An electric screwdriver with a round body rides on a small air slide at the end of a robot arm. This part joins the body to the slide; a separate front half closes round it. Datum: the driver's axis, at the middle of the slide's table.

- Driver body: 40 mm across, plain for 99 mm along its length.
- Slide table: its face is 36 mm from the axis, 48 mm wide and 80 mm long, with M4 threads on its centre line at ±20 mm.
- The front half brings four M3 screws, at ±23.5 mm across and ±26 mm along. Their tips end 10 mm past the driver's axis, on the slide's side.
- A second driver with the same holder runs 56 mm to the side, and the two move separately.
- The slide pushes with 65 N, and the driver twists with up to 1.5 N m. The body must not slip.
- Low weight matters on the arm.
- 20 a year.

The body is held by friction alone, so the saddle is half of a split clamp. Twist asks for 1.5 / 0.02 = 75 N at the bore and the slide for 65 N, together 99 N; four M3 screws press far harder than that needs.

I mill it from 6061-T6, for low weight and threads that hold. It is 55 mm wide, which leaves 1 mm to the neighbour at a 56 mm pitch, and 76 mm long, within the table's 80 mm. The bore is 40 mm. The split face stops 0.5 mm short of the axis, so the clamp closes on the driver before the halves can meet.

Behind the bore 16 mm of metal remains. Two M4 screws pass through it into the table, with countersunk heads below the bore's surface, so they are tightened before the driver goes in. The M3 threads lie 2 mm outside the bore and hold the screws over 9.5 mm.

Without these six holes the saddle can be screwed neither to the table nor to the front half. Two 4.5 mm holes go through the back, on the centre line at ±20 mm, countersunk at 90° from the bore to 9 mm across at 20.1 mm from the axis. The split face has four M3 threads at ±23.5 mm across and ±26 mm along, drilled 2.5 mm to a depth of 11.5 mm and tapped 10.5 mm deep.

CAD program (CadQuery, mm):

```python
"""Driver saddle."""

import cadquery as cq

DRIVER_D = 40
DRIVER_AHEAD = 112
CLAMP_WIDE = 55
CLAMP_HIGH = 76
SLIDE_X = 50
SLIDE_THICK = 26
DRILL_POINT = 0.3

SADDLE_X = SLIDE_X + SLIDE_THICK


def clamp_half(x0, x1):
    """One half of a split clamp round the driver, whose axis is z."""
    return (
        cq.Workplane("XY", origin=(x0, 0, 0))
        .box(x1 - x0, CLAMP_WIDE, CLAMP_HIGH, centered=(False, True, True))
        .edges("|Z")
        .fillet(1)
        .cut(cq.Workplane("XY").circle(DRIVER_D / 2).extrude(CLAMP_HIGH / 2, both=True))
    )


def tapped_hole(x, d, depth, tap, thread):
    """A tapped hole that enters at x and runs towards -x, with a drill point at its end."""
    return (
        cq.Workplane("XY")
        .polyline([
            (x, 0),
            (x, tap / 2),
            (x - thread, tap / 2),
            (x - thread, d / 2),
            (x - depth, d / 2),
            (x - depth - DRILL_POINT * d, 0),
        ])
        .close()
        .revolve(360, (0, 0, 0), (1, 0, 0))
    )


HEAD_X = DRIVER_D / 2 + 0.05  # the M4 heads lie just below the bore's surface
HEAD_CLEAR = 1.2  # the countersinks carry on this far above the heads

saddle = clamp_half(SADDLE_X - DRIVER_AHEAD, -0.5)

# M4 screws to the slide's table, right through the back
saddle = (
    saddle.copyWorkplane(cq.Workplane("YZ", origin=(HEAD_CLEAR - HEAD_X, 0, 0)))
    .pushPoints([(0, -20), (0, 20)])
    .cskHole(4.5, 8.96 + 2 * HEAD_CLEAR, 90)
)

# M3 threads for the front half's screws
m3_hole = tapped_hole(-0.5, 2.5, 11.5, tap=3, thread=10.5)
for y in (-23.5, 23.5):
    for z in (-26, 26):
        saddle = saddle.cut(m3_hole.translate((0, y, z)))

result = saddle
```
